This part shuts the hand end of a finger bellows and lets its air in. Datum: the bellows' end at x = 0, the finger toward +x, the cloth at z = 0.
- Bellows: corrugated TPU, 10.3 mm bore, axis at z = 9.5.
- A knit sleeve, 20 mm wide, 19 mm high and 0.4 mm thick, slips over the part's front.
- Air tube: 3.2 mm outside, 2 mm bore, arriving from -x on the same axis.
- A plate under the cloth offers two 2.5 mm studs at x = 3, y = ±7.4, ending at z = 1.9, and two 5 mm hollow posts at x = -4, y = ±5, ending at z = 0.4, for 2.2 mm tapping screws.

Air pushes the part toward -x with 17.3 N, or pulls it with 9.4 N. Behind it lies the back of the hand, which mustn't be dug into. 15,000 a year.

Thrust 9.5 mm above the cloth tips the cap backward with 17.3 x 9.5 = 164 N·mm. If it ended 2.5 mm behind its screws, its edge would press with 66 N. A heel that ends 14 mm behind them brings that down to 12 N, and a gusset stiffens it.

At 15,000 a year I mould it in ABS, which takes tapping screws and solvent bonding. A 1.2 mm wall fills the sleeve's section. In front stands a spigot, 10.6 mm at its foot and tapered toward its end, so the 10.3 mm bellows starts easily and then stretches on over 5 mm. Behind, a boss takes 6 mm of the air tube.

Two feet reach 5.5 mm under the bellows with holes for the studs. Two bosses, 4.2 mm wide, take the screws, and shallow seats centre the hollow posts. The mould parts at the wall; one slide from below forms these holes.

The model, in CadQuery:

```python
"""Root cap."""

import math
import cadquery as cq

DRAFT = 1  # of moulded faces, degrees
SLEEVE_W, SLEEVE_H, SLEEVE_T = 20, 19, 0.4
AXIS_Z = SLEEVE_H / 2  # the bellows' centre line
WEB_T = 1.2
SPIGOT_D, SPIGOT_L = 10.6, 5  # the tube is pushed on by two ribs and solvent-bonded
RAIL_L, RAIL_Y, RAIL_T, RAIL_BLEND = 5.5, 5.2, 1.5, 0.4  # the feet under the bellows: reach, inner edge, thickness, and their blend into the wall
RAIL_Z = SLEEVE_T + RAIL_T
HEEL_L, HEEL_WAIST, HEEL_W = 18, 17, 8  # behind a root cap: its length, and its width at the screws and at its end
STUD_X = 3
STUD_Y = 7.4
STUD_HOLE = 2.5
POST_D = 5
POST_AT = (4, 5)
END_PILOT = 1.75
CAP_BOSS = (4.2, 6.8)
TUBE_D = 3.2
TUBE_BORE = 2
BOND_D, BOND_L = 5.8, 6  # the bosses that the air tubes are bonded into


def tan(degrees):
    return math.tan(math.radians(degrees))


def stud_places(*rows):
    return [(x, y) for x in rows for y in (-STUD_Y, STUD_Y)]


def post_places(side):
    """The two screws; with side = -1 they lie behind the wall."""
    return [(side * POST_AT[0], y) for y in (-POST_AT[1], POST_AT[1])]


def dee(inset):
    """The sleeve's section less inset."""
    r, spring = SLEEVE_W / 2 - inset, SLEEVE_H - SLEEVE_W / 2
    return (
        cq.Workplane("YZ")
        .moveTo(-r, spring)
        .lineTo(-r, inset)
        .lineTo(r, inset)
        .lineTo(r, spring)
        .threePointArc((0, spring + r), (-r, spring))
        .close()
    )


def bar(*rows, y=0, z=0):
    """A bar along x through rows of x, width and height; its underside leaves z with draft."""
    sections = [
        cq.Workplane("YZ", origin=(x, y, z + high / 2 + abs(x - rows[0][0]) * tan(DRAFT / 2)))
        .rect(wide, high)
        .val()
        for x, wide, high in rows
    ]
    return cq.Workplane(obj=cq.Solid.makeLoft(sections, True))


def add_rails(body):
    """Two feet that reach under the bellows, toward +x, each with a stud's hole."""
    wide = SLEEVE_W / 2 - SLEEVE_T - RAIL_Y
    rows = [(0, wide, RAIL_T + RAIL_BLEND), (WEB_T, wide - 0.03, RAIL_T), (RAIL_L, wide - 0.15, RAIL_T - 0.1)]
    for y in (-1, 1):
        body = body.union(bar(*rows, y=y * (RAIL_Y + wide / 2), z=SLEEVE_T))
    holes = (
        cq.Workplane("XY", origin=(0, 0, -RAIL_Z))
        .pushPoints(stud_places(STUD_X))
        .circle(STUD_HOLE / 2)
        .extrude(2 * RAIL_Z)
    )
    return body.cut(holes)


def spigot():
    """For the bellows' end, along +x."""
    r, bore = SPIGOT_D / 2, SPIGOT_D / 2 - WEB_T
    return (
        cq.Workplane("XY", origin=(0, 0, AXIS_Z))
        .polyline([(0, bore - 0.1), (SPIGOT_L, bore), (SPIGOT_L, r - 0.35), (SPIGOT_L - 0.8, r - 0.05), (0, r)])
        .close()
        .revolve(360, (0, 0, 0), (1, 0, 0))
    )


def taper(d, height, base, direction, angle=DRAFT / 2):
    """A boss or a cored hole of diameter d at its base; with a positive angle it widens along its direction."""
    cone = cq.Solid.makeCone(d / 2, d / 2 + height * tan(angle), height, cq.Vector(*base), cq.Vector(*direction))
    return cq.Workplane(obj=cone)


def make_root_cap():
    """Shuts a bellows' root and takes the air tube. It is screwed to a plate whose two studs and two hollow posts lead the thrust into the cloth, and its heel bears on the back of the hand"""
    half, back, boss_end = SLEEVE_W / 2 - SLEEVE_T, -WEB_T, -POST_AT[0] - POST_D / 2
    cap = dee(SLEEVE_T).extrude(-WEB_T).union(spigot())
    cap = add_rails(cap)
    cap = cap.union(bar((back, 2 * half, RAIL_Z), (boss_end, HEEL_WAIST, RAIL_Z - 0.12), (-HEEL_L, HEEL_W, WEB_T)))  # the heel
    cap = cap.union(bar((back, WEB_T + 0.2, AXIS_Z - 2), (back - BOND_L, WEB_T, AXIS_Z - 2.2), (1 - HEEL_L, WEB_T - 0.2, RAIL_T)))  # its gusset
    for _, y in post_places(-1):
        cap = cap.union(bar((back, *CAP_BOSS), (boss_end, CAP_BOSS[0] - 0.15, CAP_BOSS[1] - 0.15), y=y))

    seats = (
        cq.Workplane("XY", origin=(0, 0, -SLEEVE_T))
        .pushPoints(post_places(-1))
        .circle(POST_D / 2 + 0.1)
        .extrude(2 * SLEEVE_T)
    )
    cap = cap.cut(seats)
    for x, y in post_places(-1):
        cap = cap.cut(taper(END_PILOT + 0.1, CAP_BOSS[1], (x, y, SLEEVE_T), (0, 0, 1), -DRAFT / 2))

    root = (back, 0, AXIS_Z)
    cap = cap.union(taper(BOND_D, BOND_L, root, (-1, 0, 0), -DRAFT))
    cap = cap.cut(taper(TUBE_D, BOND_L, root, (-1, 0, 0)))
    return cap.cut(cq.Workplane("YZ", origin=root).circle(TUBE_BORE / 2).extrude(WEB_T))


result = make_root_cap()
```
